Upper half of a toy leash's handle, held by a three-year-old; 100,000 a year. Datum: seam plane, (x, y) in mm.
- The lower half's rim is a smooth kidney through (-30, 0), (-5, 25), (8, 26), (27, 38), (48, 51), (73, 16), (52, -14) and (0, -28), with a 30 × 40 finger opening round (43.5, 19.5). Its posts end in 4 × 0.8 mm dowels at (13, -19.5), (-10.5, 17), (47, 45), (60.5, 1) and (-21.5, -10). They take tapping screws 2.2 × 6.5 with 4.2 mm heads.
- Centred on the seam: a 30 × 17 trigger at (58.5, 21), facing into the opening; a 15 × 14 button at (-6, -27.4); a knob with a 5.4 stem and 2 mm of slide at (52, -14); a grommet with a 6 mm neck, 1.7 long, at (-30, 0).
- The trigger's switch, 6 × 6 × 3.5, has its front at x = 63.4 and must not give way.
- Whole handle at most 26 mm thick. No sharp edges; survives drops.

Everything the child touches sits on the seam, so each opening is cut half into this rim. Trigger, button, knob and grommet are laid into the lower half, and this shell traps them without screws of their own.

It is an ABS shell 11.5 mm high, which makes the handle 23 mm thick. The wall is 1.5 mm, and the outer edges are rounded to 2.5 mm for small hands. The sides draft 1° from the seam.

Five hollow posts run from the face down to the seam. Screws go in from above and sink to a floor 2.4 mm above the seam, out of reach of fingers. A recess 0.8 mm deep at each post's end takes the dowel, so the rims stay flush; it leaves 1.6 mm under the screw's head.

The squeeze on the trigger ends at its switch. A notched rib holds the switch's front, and two ribs behind it lean on the outer wall and carry the push there. A round panel, 42 × 32 mm, is sunk 0.4 mm into the face.

The model, in FreeCAD:

```python
"""Handle top. z = 0 is the lower half's outer face, so the seam lies at z = 11.5 and this half above it."""

import math
import FreeCAD as App
import Part
from FreeCAD import Vector


def polar(r, degrees, centre=(0, 0)):
    return centre[0] + r * math.cos(math.radians(degrees)), centre[1] + r * math.sin(math.radians(degrees))


WALL = 1.5
DRAFT = 1
FINE_DRAFT = 0.5
PRESS = 0.05
CLEAR = 2.4
LUG_THIN = 2.4
DOWEL_D, DOWEL_L = 4, 0.8                                   # the lower half's dowels, one round each screw
BUSH_D = 6
HANDLE_H = 23
HANDLE_EDGE = 2.5
HANDLE = [(-30, 0, 90), (-5, 25, 6), (8, 26, 10), (27, 38, 48), (48, 51, -5), (73, 16, -88), (52, -14, -151), (0, -28, 180)]
GRIP_AT, GRIP_HOLE = (43.5, 19.5), (15, 20)                 # the finger opening
PANEL, PANEL_AT, PANEL_TURN, PANEL_DEPTH = (21, 16), (0, 1), 15, 0.4
HANDLE_SCREWS = [(13, -19.5), (-10.5, 17), (47, 45), (60.5, 1), (-21.5, -10)]
TRIGGER_AT, BUTTON_AT, KNOB_AT, CORD_AT = (58.5, 21, 180), (-6, -27.4, -102), (52, -14, -61), (-30, 0, 180)   # on the rim, facing out
TRIGGER, BUTTON = (30, 17, 7, 8, 5.5), (15, 14, 5.5, 6, 3)   # width, height, corner, rise, edge
KNOB_STEM = 5.4
KEY_BACK = 3.4
TACT_BODY, TACT_PLUNGER = (6, 6, 3.5), 1.5                      # tact switch 6 x 6 x 5
SONG_TRAVEL = 2


def cone(wide, narrow, root, tip, place):
    seat, way = Vector(*place, root), Vector(0, 0, tip - root)
    if wide == narrow:
        return Part.makeCylinder(wide / 2, abs(tip - root), seat, way)
    return Part.makeCone(wide / 2, narrow / 2, abs(tip - root), seat, way)


def boss(d, root, tip, *places, draft=FINE_DRAFT):
    """Round bosses along z, d wide at the root and drafted toward the tip."""
    end = d - 2 * abs(tip - root) * math.tan(math.radians(draft))
    return [cone(d, end, root, tip, place) for place in places]


def bore(d, mouth, floor, *places, draft=0):
    """Holes along z, d wide at the mouth."""
    return boss(d, mouth, floor, *places, draft=draft)


def rib(width, length, root, tip, *places):
    """Rectangular ribs or pockets along z, drafted toward the tip."""
    lean = abs(tip - root) * math.tan(math.radians(DRAFT))
    ribs = []
    for x, y in places:
        sections = []
        for z, inset in ((root, 0), (tip, lean)):
            a, b = width / 2 - inset, length / 2 - inset
            corners = [(-a, -b), (a, -b), (a, b), (-a, b), (-a, -b)]
            sections.append(Part.makePolygon([Vector(x + dx, y + dy, z) for dx, dy in corners]))
        ribs.append(Part.makeLoft(sections, True, True))
    return ribs


def rim_plane(place):
    """At a place on the handle's seam: z points out of the rim, y up."""
    x, y, a = place
    turn = App.Rotation(Vector(*polar(1, a + 90), 0), Vector(0, 0, 1), Vector(*polar(1, a), 0), "ZXY")
    return App.Placement(Vector(x, y, HANDLE_H / 2), turn)


def arc_outline(points, z, grow=0, lean=0):
    """Pairs of tangent arcs through (x, y, direction), clockwise, moved outward by grow.

    The finished arcs are then offset outward by lean, about their own centres.
    """
    marks = [(Vector(*polar(grow, a + 90, (x, y)), z), Vector(*polar(1, a), 0)) for x, y, a in points]
    nodes = []
    for (p, s), (q, t) in zip(marks, marks[1:] + marks[:1]):
        along, bend = (q - p).dot(s + t), 2 * (1 - s.dot(t))
        joint = (p + q + (s - t) * ((math.sqrt(along ** 2 + bend * (q - p).Length ** 2) - along) / bend)) * 0.5
        chord = (joint - p) * (1 / (joint - p).Length)
        nodes += [(p, s), (joint, chord * (2 * s.dot(chord)) - s)]
    arcs = []
    for (p, s), (q, t) in zip(nodes, nodes[1:] + nodes[:1]):
        length = (q - p).Length
        chord = (q - p) * (1 / length)
        middle = p + (s + chord) * (length / (s + chord).Length ** 2)
        ends = [point + Vector(-d.y, d.x, 0) * lean for point, d in ((p, s), (middle, chord), (q, t))]
        arcs.append(Part.Arc(*ends).toShape())
    return Part.Wire(arcs)


def handle_form(way, wall=0):
    (x, y), (a, b) = GRIP_AT, GRIP_HOLE
    opening = [(x - a, y, 90), (x, y + b, 0), (x + a, y, -90), (x, y - b, 180)]
    depth = HANDLE_H / 2 - wall
    lean = depth * math.tan(math.radians(DRAFT))
    seam, face = HANDLE_H / 2, HANDLE_H / 2 + way * depth
    half = Part.makeLoft([arc_outline(HANDLE, seam, -wall), arc_outline(HANDLE, face, -wall, -lean)], True, True)
    grip = Part.makeLoft([arc_outline(opening, face, wall + lean), arc_outline(opening, seam, wall + lean, -lean)], True, True)
    half = half.cut(grip).removeSplitter().Solids[0]
    return half.makeFillet(HANDLE_EDGE - wall, [e for e in half.Edges if abs(e.CenterOfMass.z - face) < 0.001])


def handle_windows():
    """The openings for the three controls and the cord, half in each shell."""
    cord = Part.makeCylinder((BUSH_D - PRESS) / 2, 2 * WALL + 2, Vector(0, 0, -WALL - 1))
    windows = [cord.transformed(rim_plane(CORD_AT).toMatrix())]
    for place, (width, height, corner) in ((TRIGGER_AT, TRIGGER[:3]), (BUTTON_AT, BUTTON[:3]), (KNOB_AT, (KNOB_STEM + SONG_TRAVEL + 0.4, KNOB_STEM, 1))):
        w, h = width + 0.4, height + 0.4
        window = Part.makeBox(w, h, 13, Vector(-w / 2, -h / 2, -KEY_BACK - 1))
        window = window.makeFillet(corner + 0.2, [e for e in window.Edges if e.BoundBox.ZLength > 12])
        windows.append(window.transformed(rim_plane(place).toMatrix()))
    return windows


def handle_half(way):
    half = handle_form(way).cut(handle_form(way, WALL))
    for window in handle_windows():
        half = half.cut(window)
    face = HANDLE_H / 2 * (1 + way)
    centre = Vector(*PANEL_AT, face)
    round_panel = Part.Face(Part.Wire(Part.Ellipse(centre, *PANEL).toShape()))
    round_panel.rotate(centre, Vector(0, 0, 1), PANEL_TURN)
    half = half.cut(round_panel.extrude(Vector(0, 0, -way * PANEL_DEPTH)))
    # the trigger's switch lies in a notched rib, against two stops that lean on the outer wall
    seam, floor, (x, y, _), (width, height, depth) = HANDLE_H / 2, face - way * (WALL - 0.2), TRIGGER_AT, TACT_BODY
    front = x + KEY_BACK + TACT_PLUNGER
    cradle = rib(1.3, width + 3.2, floor, seam + way * (height / 2 - 1.1), (front + 1.1, y))[0]
    cradle = cradle.cut(rib(width, width + 0.2, seam, seam + way * (height / 2 + 0.05), (front, y))[0])
    cradle = cradle.fuse(rib(8, 1.3, floor, seam, *[(front + depth + 3.88, y + dy) for dy in (-1.8, 1.8)]))
    cradle = cradle.common(handle_form(way, WALL / 2))
    return half.fuse(cradle.Solids).removeSplitter()


seam = HANDLE_H / 2
top = handle_half(1)
top = top.fuse(boss(6.9, HANDLE_H - WALL + 0.2, seam, *HANDLE_SCREWS)).removeSplitter()
top = top.cut(bore(4.6, HANDLE_H, seam + LUG_THIN, *HANDLE_SCREWS, draft=FINE_DRAFT))
top = top.cut(bore(DOWEL_D + 0.2, seam, seam + DOWEL_L, *HANDLE_SCREWS))
top = top.cut(bore(CLEAR, seam, seam + LUG_THIN, *HANDLE_SCREWS))

result = top.removeSplitter()
Part.show(result)
```
